Design the top of a hexagonal robot plinth, which covers the floor anchors and comes off when they are set. The frame's sides have their corners 470 mm from the centre, and leave a gap of 4 mm under the top. Six ribs, one toward the middle of each side, support the top out to 375 mm; a 230 mm pad supports it at the centre. The arm's foot, 208 mm across, stands on top, and its eight M8 screws on a 184 mm circle, from 22.5°, pass into the pad. Two 6 mm pins pass on the same circle at 0° and 180°, toward two of the corners, and must locate the foot alone. Somebody may step on a corner with 1,000 N. It may weigh 30 kg, and 500 are needed a year.

A flat plate resting on ribs and pad needs no fixings of its own, since the foot clamps it. It is cut by laser from mild steel S235 and painted, but stays bare under the foot and over the pad: paint would creep there and slacken the screws.

The unsupported corners decide the thickness. Toward a 120° corner, the plate's width grows in step with the lever, so 1,000 N gives the same stress at each section: 6 × 1,000 / (3.46 × 6²) ≈ 48 MPa at 6 mm. That is about a fifth of the yield strength. The plate weighs about 27 kg, so two people can lift it off. The 4 mm gap under its edge is too narrow for fingers and could crush them, so they must lift it and set it down with two suction lifters.

Its corners lie at 468 mm before rounding, just inside the frame's sides, and have a 5 mm radius. The screw holes are 9 mm. The pin holes are 8 mm, which leaves 1 mm all round, so the pins locate the foot and never the deck.

The part in CadQuery (millimetres):

```python
"""Plinth deck. Lies on pad and ribs, and is clamped under the foot; it hides the anchors."""

import cadquery as cq

CLEAR = {2: 2.4, 2.5: 2.9, 3: 3.4, 4: 4.5, 5: 5.5, 6: 6.6, 8: 9}
FOOT_PCD = 184
FOOT_SCREWS = 8
FOOT_SCREW = 8
FOOT_DOWEL = (6, 20)
DECK_R = 468
DECK_T = 6

deck = (
    cq.Workplane("XY")
    .polygon(6, 2 * DECK_R)
    .extrude(DECK_T)
    .edges("|Z")
    .fillet(5)
    .faces(">Z")
    .workplane(origin=(0, 0, DECK_T))
    .polarArray(FOOT_PCD / 2, 180 / FOOT_SCREWS, 360, FOOT_SCREWS)
    .hole(CLEAR[FOOT_SCREW])
    .faces(">Z")
    .workplane(origin=(0, 0, DECK_T))
    .pushPoints([(FOOT_PCD / 2, 0), (-FOOT_PCD / 2, 0)])
    .hole(FOOT_DOWEL[0] + 2)
)

result = deck
```
